- Hangs two weighing springs from one central screw inside a dial scale, and moves up and down with it when zero is set.
- Datum: the screw's axis.
- Screw: M6, its 10 mm hexagon head below and a 10 mm hexagon nut above, clamped tight on the part.
- Spring holders: one 32 mm to each side, drawn up from below by an M3 screw from above.
- Pull at each holder: 53 N at full load, 70 N in overload.
- Turning the zero knob drags the screw round with up to 0.07 N m. The part must not follow. A fixed plate stands 16.3 to 18.3 mm behind the axis, with an upright slot 8.6 mm wide.
- A dial lies 20.3 mm behind the axis and must not be touched.
- Dry inside the case, in damp rooms. 30,000 a year.

A flat beam does the whole job, with no bends. It is 3 mm DC01, pierced and blanked in one stroke of a compound die, then zinc plated.

The beam is 77 mm long. It is widest in the middle, 22 mm, where the bending is greatest and the 6.4 mm screw hole takes material away: 70 N × 32 mm / 23.4 mm³ = 96 MPa in overload. Towards the ends it tapers to 13 mm, enough round the 3.2 mm holes.

A tongue 8 mm wide reaches back through the slot with 0.3 mm a side. At about 17 mm from the axis it needs only 4 N to hold the knob's drag. It ends 19.3 mm behind the axis, 1 mm through the plate and 1 mm short of the dial.

CAD program (CadQuery, mm):

```python
"""Yoke."""

import cadquery as cq

PLAY = 0.3  # a side, in the guides
M3_CLEAR = 3.2
M6_CLEAR = 6.4
BAR_T = 2
SLEEVE_L = 15
FRAME_T = 2
FRAME_Y = BAR_T / 2 + PLAY + SLEEVE_L
YOKE_T = 3
YOKE_W = 22
YOKE_END = 6.5
TONGUE_W = 8
SPRING_X = 32


def mirrored(half):
    """The whole of an outline whose right half is given."""
    return half + [(-x, y) for x, y in reversed(half)]


def upright_at(x):
    """A test for the upright edges at x on either side of the middle."""
    return lambda e: abs(abs(e.Center().x) - x) < 0.01


arm = [(8, YOKE_W / 2), (SPRING_X + YOKE_END, YOKE_END)]
tongue = [(TONGUE_W / 2, FRAME_Y + FRAME_T + 1), (TONGUE_W / 2, YOKE_W / 2)]
yoke = (
    cq.Workplane("XY")
    .polyline(mirrored(tongue + arm + [(x, -y) for x, y in reversed(arm)]))
    .close()
    .extrude(YOKE_T)
)
for x, radius in [(TONGUE_W / 2, 1.5), (8, 10), (SPRING_X + YOKE_END, 3)]:
    yoke = yoke.edges("|Z").filter(upright_at(x)).fillet(radius)

yoke = (
    yoke.faces(">Z")
    .workplane(origin=(0, 0, 0))
    .hole(M6_CLEAR)
    .faces(">Z")
    .workplane(origin=(0, 0, 0))
    .rarray(2 * SPRING_X, 1, 2, 1)
    .hole(M3_CLEAR)
)

result = yoke
```
